- Holds a downward camera and a lamp over a crop row, steadily enough to aim a tool by the picture.
- Datum: middle of a cross tube's rear face, 400 above soil. Distances run rearward and up.
- Tube: flat face up to 52 above the datum, where its edge begins to round, with M4 threads 55 to each side at 18 and 43 up.
- Camera: 0.13 kg, its top face at datum height, 200 rearward; two M4 screws 30 apart across, put in from above.
- Lamp: 0.18 kg, 110 x 44 mm, fixed the same way 120 rearward.
- A moving tool slide leaves 280 rearward free.
- Overhead, a housing's floor lies 55 above the datum and reaches 76 rearward.
- Shaking from rough ground; rain.
- Yearly need: 20.

The load is small: 0.31 kg in all. What matters is that the camera doesn't nod. A flat arm 80 mm wide in 3.04 mm sheet has a second moment of 80 x 3.04³ / 12 = 187 mm⁴. Folding up its sides makes a channel. Even at the free end, where the sides are only 20 mm high, that has about 9,900 mm⁴, some fifty times as much.

So it is one laser-cut and folded piece of 5052, which needs little protection against rain. The sides rise to 52 mm near the tube, where the bending is greatest, and end in ears turned outward, each with two of the M4 screws. The 25 mm between the screw rows takes the arm's moment.

The floor starts 10 mm from the tube, which keeps its bends clear of the ears'. It is 230 long in all and stays clear of the slide. Camera and lamp hang from two holes each.

CAD program (CadQuery, mm):

```python
"""Camera bracket. A channel whose sides end in ears on the cross tube."""

import cadquery as cq

PLATE = 3.04
CLEAR = {3: 3.4, 4: 4.5, 5: 5.5, 6: 6.6, 8: 9, 10: 11}
LENGTH = 850
TUBE_W = 110
TUBE_H = 30
END_Y = LENGTH / 2
RAIL_Z = 400  # middle of the cross tube, above the soil
RAIL_TOP = RAIL_Z + TUBE_W / 2
CAMERA_ARM, CAMERA_W, CAMERA_EAR, CAMERA_Z = 230, 80, 24, 400
CAMERA_SCREWS = [(x, z) for x in (-55, 55) for z in (418, 443)]
CAMERA_Y, LIGHT_Y, UNIT_SCREWS = -195, -275, 30


def moved(points, by):
    return [(x + by[0], y + by[1]) for x, y in points]


CAMERA_AT = (0, TUBE_H - END_Y, CAMERA_Z)
UNIT_HOLES = [(x, y) for y in (CAMERA_Y, LIGHT_Y) for x in (-UNIT_SCREWS / 2, UNIT_SCREWS / 2)]

x, arm, up, notch, t = CAMERA_W / 2, CAMERA_ARM, RAIL_TOP - CAMERA_Z - 3, 10, PLATE
r = 4  # inside of the bends

# channel, bent up along both sides of the base
inside = (
    cq.Workplane("XY", origin=(0, notch, t))
    .box(2 * (x - t), arm - notch, up - t, centered=(True, False, False))
    .edges("|Y and <Z")
    .fillet(r)
)
channel = (
    cq.Workplane("XY", origin=(0, notch, 0))
    .box(2 * x, arm - notch, up, centered=(True, False, False))
    .edges("|Y and <Z")
    .fillet(r + t)
    .cut(inside)
)

# sides slope down towards the end of the arm
side = (
    cq.Workplane("YZ")
    .polyline([(notch, 0), (arm, 0), (arm, 20), (30, up), (notch, up)])
    .close()
    .extrude(x, both=True)
    .edges(cq.selectors.NearestToPointSelector((0, arm, 20)))
    .fillet(4)
)

# ear, bent outwards from the side
ear = (
    cq.Workplane("XY", origin=(0, 0, notch))
    .moveTo(x, notch)
    .lineTo(x, t + r)
    .tangentArcPoint((x + r, t), relative=False)
    .lineTo(x + CAMERA_EAR, t)
    .lineTo(x + CAMERA_EAR, 0)
    .lineTo(x + r, 0)
    .tangentArcPoint((x - t, t + r), relative=False)
    .lineTo(x - t, notch)
    .close()
    .extrude(up - notch)
    .edges("|Y and >X")
    .fillet(4)
)

bracket = channel.intersect(side).union(ear).union(ear.mirror("YZ"))

camera_holes = (
    cq.Workplane("XZ")
    .pushPoints(moved(CAMERA_SCREWS, (0, -CAMERA_Z)))
    .circle(CLEAR[4] / 2)
    .extrude(-t)
)
unit_holes = (
    cq.Workplane("XY")
    .pushPoints(moved(UNIT_HOLES, (0, -CAMERA_AT[1])))
    .circle(CLEAR[4] / 2)
    .extrude(t)
)

result = bracket.cut(camera_holes).cut(unit_holes)
```
